The on-off switch of a small toy aircraft sits on a board deep under its roof. This part carries the finger's push down to it. Heights are in mm above the top of the switch's plunger, on the plunger's axis.
- Switch: plunger 1.5 across, 0.2 travel, 1.5 N.
- Roof: a collar with a 4.65 hole, its underside at 4.2; the outer skin lies at about 7.4.
- An antenna wire passes 4 to one side.
- The part must not fall out through the roof, nor may the roof ever hold the switch down.
- It is laid in loose before the roof closes.
- It shows on top, in the same silver as the roof.
- 100,000 a year.

A loose cap is enough, because the switch's own dome lifts it back; no spring or hinge is needed. I mould it in ABS, which takes the silver paint.

The cap is 4.4 mm across in the 4.65 mm hole and ends at 7.6, just proud of the skin on its axis, with a shallow dish for the finger. A 5.8 mm flange below the collar is too wide for the hole, so the button stays in. Its top lies at 3.8, which leaves 0.4 mm under the collar; a roof that sits a little low still doesn't press the switch.

Below the flange the stem narrows to a 3 mm foot, which covers the 1.5 mm plunger with room for some offset. The whole part is round, so it can go in at any angle. The mould parts at the flange.

CAD program (build123d, mm):

```python
"""Power button."""

import functools
import math
from build123d import *

CANOPY_SEAM = 20
DRAFT = 1
BOARD_T = 0.8
BOARD_TOP = CANOPY_SEAM + BOARD_T
BUTTON_D = 4.4
BUTTON_TOP = 30
COLLAR_Z = 26.6
BUTTON_FOOT_D = 3
SWITCH_H = 1.6
BUTTON_FLANGE_D, BUTTON_FLANGE_T, BUTTON_PLAY = 5.8, 0.9, 0.4  # with this play the canopy can't hold the switch down
BUTTON_Z = BOARD_TOP + SWITCH_H


def lean(height, angle=DRAFT):
    return height * math.tan(math.radians(angle))


@functools.cache
def make_power_button():
    stem, top = COLLAR_Z - BUTTON_PLAY - BUTTON_Z, BUTTON_TOP - BUTTON_Z
    flange = stem - BUTTON_FLANGE_T
    with BuildPart() as button:
        with BuildSketch(Plane.XZ) as profile:
            Polygon((0, 0), (BUTTON_FOOT_D / 2, 0), (BUTTON_FOOT_D / 2 + lean(flange), flange), (BUTTON_FLANGE_D / 2, flange), (BUTTON_FLANGE_D / 2, stem), (BUTTON_D / 2, stem),
                    (BUTTON_D / 2, top), (BUTTON_D / 2 - 0.7, top), (BUTTON_D / 2 - 1, top - 0.25), (0, top - 0.25), align=None)
            fillet(profile.vertices().group_by(Axis.Y)[-1].sort_by(Axis.X)[-1], 0.3)
        revolve(axis=Axis.Z)
    return button.part


result = make_power_button()
```
